A cable chain feeds the vertical slide of a robot head. Its fixed end needs a bracket on the carriage, which travels sideways at up to 800 mm/s.

Coordinates: x to the right from the carriage's middle, y back, z up. The carriage's rear face lies at y = 118 and has M4 threads at x = -26 and -13, z = 127. A rib stands out from that face between x = -6 and 6.

The chain is 36 mm wide, centred on x = -89. Its back lies at y = 138 and its lower end at z = 140. The end link has two holes for M3 screws at x = -98.5 and -79.5, z = 148, driven from inside the chain. Below the chain the cables, a bundle about 11 mm thick, must be tied down near z = 125.

Allow 10 N in any direction at the chain. We need 200 a year, for dry indoor use.

The two faces are 20 mm apart in depth and the chain hangs well to the side, so the bracket is a cranked strip: 3 mm DC01 steel, laser-cut, with two opposite right-angle bends, then powder-coated black.

Its right end stops at x = -7, 1 mm short of the rib. Two 4.5 mm holes take the M4 screws. The chain's screws come from inside the link, so the bracket carries the M3 threads itself; 3 mm of steel gives six turns.

The weakest place is the 19 mm high arm at the outer M4 hole. There 10 N acts at 63 mm, which makes 630 N mm. With 14.5 mm of metal left beside the hole, the section modulus is 21.8 mm³ and the stress 29 MPa.

Under the chain the plate runs down to z = 117, with two 4.5 mm holes 16 mm apart for a cable tie. The tie takes the pull before it reaches the chain's links.

The model, in CadQuery:

```python
"""Z chain anchor."""

import cadquery as cq

CLEAR = {2.5: 2.9, 3: 3.4, 4: 4.5, 5: 5.5, 6: 6.6, 8: 9}
TIE_HOLE = 4.5
BRACKET_T = 3
BODY_Y = (72, 108)
ANGLE_T = 10
CHAIN_H = 20
Z_CHAIN_R = 48
Z_CHAIN_RUNS = (170, 150)
Z_CHAIN_X = -89
Z_CHAIN_AT = (Z_CHAIN_X, 80, 310)
ANCHOR_Y = Z_CHAIN_AT[1] + Z_CHAIN_R + CHAIN_H / 2
ANCHOR_TIE = (Z_CHAIN_X, 125)
Z_FIXED_SCREWS = [(-26, 127), (-13, 127)]
Z_CHAIN_SCREWS = [(Z_CHAIN_X + dx, Z_CHAIN_AT[2] + 8 - Z_CHAIN_RUNS[0]) for dx in (-9.5, 9.5)]

y = BODY_Y[1] + ANGLE_T
t = BRACKET_T

# Bent sheet: the inside radius is t
sheet = (
    cq.Workplane("XY", origin=(0, 0, 110))
    .moveTo(Z_CHAIN_X - 25, ANCHOR_Y)
    .lineTo(-44 - t, ANCHOR_Y)
    .tangentArcPoint((-44, ANCHOR_Y - t), relative=False)
    .lineTo(-44, y + 2 * t)
    .tangentArcPoint((-44 + 2 * t, y), relative=False)
    .lineTo(0, y)
    .lineTo(0, y + t)
    .lineTo(-44 + 2 * t, y + t)
    .tangentArcPoint((-44 + t, y + 2 * t), relative=False)
    .lineTo(-44 + t, ANCHOR_Y - t)
    .tangentArcPoint((-44 - t, ANCHOR_Y + t), relative=False)
    .lineTo(Z_CHAIN_X - 25, ANCHOR_Y + t)
    .close()
    .extrude(60)
)

outline = (
    cq.Workplane("XZ", origin=(0, ANCHOR_Y + 5, 0))
    .polyline([
        (Z_CHAIN_X - 19, 117),
        (-7, 117),
        (-7, 136),
        (-58, 136),
        (Z_CHAIN_X + 19, 160),
        (Z_CHAIN_X - 19, 160),
    ])
    .close()
    .extrude(ANCHOR_Y + 5 - (y - 1))
    .edges("|Y")
    .fillet(3)
)

result = (
    sheet.intersect(outline)
    .copyWorkplane(cq.Workplane("XZ", origin=(0, y, 0)))
    .pushPoints(Z_FIXED_SCREWS)
    .hole(CLEAR[4])
    .pushPoints(Z_CHAIN_SCREWS)
    .hole(3)
    .pushPoints([(ANCHOR_TIE[0] + dx, ANCHOR_TIE[1]) for dx in (-8, 8)])
    .hole(TIE_HOLE)
)
```
